A tilting machine head is locked by a wedge shoe pushed into a notched wheel. This part guides the shoe on the head and takes the thrust of its rod. Distances run outward from the tilt axis, heights from the head's flat aluminium cheek.

- Wheel: 112 mm diameter, fixed, at heights 6 to 16 mm. Its notches have 30 degree flanks.
- Shoe: 23.9 mm wide, 9.8 mm thick, sliding radially. When locked it reaches from 51 to 108 mm, and it withdraws 6.8 mm.
- A shoulder screw with M6 thread, 11 mm long, at 88 mm, keeps the shoe down. Under it the cheek has a 9 mm hole, 7 mm deep.
- The cheek ends 98 mm out.
- Rod: M12, radial, 11 mm high, turned four times by hand. Its knob starts at 178 mm.
- Lock 780 Nm about the tilt axis without perceptible play.
- At most 30 mm of height is free.
- One per machine, 300 a year.

At about 54 mm radius, 780 Nm becomes 14.4 kN across the shoe, and the 30 degree flanks add 8.3 kN of thrust along the rod. Both must reach the aluminium cheek.

I mill the block from mild steel, 22 mm thick. A 23.92 mm channel guides the shoe, between walls 23 mm wide. Its floor lies at 6 mm, level with the wheel. Beyond the channel the block narrows to 32 mm and holds 23 mm of M12 thread, about 13 turns, for the thrust.

Two 12 mm dowels take both forces. With the side force acting 14 mm inside their line, the worse one carries about 11 kN, or 100 MPa. Two sunk M8 screws hold the block down. The dowel holes are reamed together with the cheek, since any slack there would show at the head. Play of the shoe shows too: 0.1 mm would let the head rock by about 0.1 degree, or half a millimetre at 300 mm from the tilt axis. So the channel is milled to suit its own shoe, 0.02 to 0.03 mm wider, which leaves 0.1 to 0.2 mm there. Its walls get their last cut after zinc plating, since 0.008 mm of zinc on each would take most of that play, and are greased. The block starts 1.5 mm outside the wheel.

The part in CadQuery (millimetres):

```python
"""Tilt lock block."""

import cadquery as cq

BOTH = (-1, 1)
PITCH = {3: 0.5, 4: 0.7, 5: 0.8, 6: 1, 8: 1.25, 10: 1.5, 12: 1.75, 20: 2.5}  # ISO 261 coarse
CLEAR = {3: 3.4, 4: 4.5, 5: 5.5, 6: 6.6, 8: 9, 10: 11, 12: 13.5}  # ISO 273 medium
WHEEL_D = 112
WHEEL_T = 10
NOTCH_FLOOR = 50.5
SHOE_W = 24
SHOE_END = 108
SHOE_SCREW_R = 88
SHOE_PLAY = 0.1
WAY_W = SHOE_W - SHOE_PLAY + 0.02  # milled after zinc plating to suit its own shoe, 0.02 to 0.03 wider
ROD_NUT = 138
ROD_RELEASE = 1440
ROD_LASH = 0.3
SHOE_TRAVEL = ROD_RELEASE / 360 * PITCH[12] - ROD_LASH + SHOE_PLAY
WAY_END, ROD_BORE = SHOE_END + SHOE_TRAVEL, ROD_NUT - SHOE_END + 2
FRAME_OUT = 142
TILT_WHEEL_Y = 148
TILT_ROD_Y = -TILT_WHEEL_Y - WHEEL_T / 2
LOCK_BLOCK_T, LOCK_BLOCK_DOWEL_D, LOCK_BLOCK_FLOOR = 22, 12, TILT_WHEEL_Y - FRAME_OUT
LOCK_BLOCK_DOWELS, LOCK_BLOCK_SCREWS = ([(s, side * 23) for side in BOTH] for s in (68, 86))  # outward from the tilt axis, and to each side of the rod


def shoe_way():
    """The channel in which a lock shoe slides."""
    start = NOTCH_FLOOR - 1
    return (
        cq.Workplane("XY", origin=(0, (start + WAY_END) / 2, LOCK_BLOCK_FLOOR))
        .rect(WAY_W, WAY_END - start)
        .extrude(LOCK_BLOCK_T - LOCK_BLOCK_FLOOR)
        .edges("|Z")
        .fillet(6.5)
    )


TILT_NUT = (0, ROD_NUT, -TILT_ROD_Y - FRAME_OUT)


def make_tilt_lock_block():
    """The tilt shoe's guide and its rod's nut: y outward from the tilt axis, z out from the cheek"""
    bottom = WHEEL_D / 2 + 1.5
    block = (
        cq.Workplane("XY")
        .polyline([(35, bottom), (35, 98), (16, ROD_NUT), (-16, ROD_NUT), (-35, 98), (-35, bottom)])
        .close()
        .extrude(LOCK_BLOCK_T)
        .edges("|Z and (not <Y) and (not >Y)")
        .fillet(6)
        .edges("|Z and <Y")
        .fillet(3)
        .edges("|Z and >Y")
        .fillet(3)
    )
    block = (
        block.cut(shoe_way())
        .faces(">Z")
        .workplane(origin=(0, 0, 0))
        .pushPoints([(n, s) for s, n in LOCK_BLOCK_SCREWS])
        .cboreHole(CLEAR[8], 15, 9)
        .faces(">Z")
        .workplane(origin=(0, 0, 0))
        .pushPoints([(n, s) for s, n in LOCK_BLOCK_DOWELS])
        .hole(LOCK_BLOCK_DOWEL_D)
        .faces(">Z")
        .workplane(origin=(0, 0, 0))
        .pushPoints([(0, SHOE_SCREW_R)])
        .hole(6)
    )
    rod_bore = cq.Workplane("XZ", origin=TILT_NUT).circle(12 / 2).extrude(ROD_BORE)
    return block.cut(rod_bore)


result = make_tilt_lock_block()
```
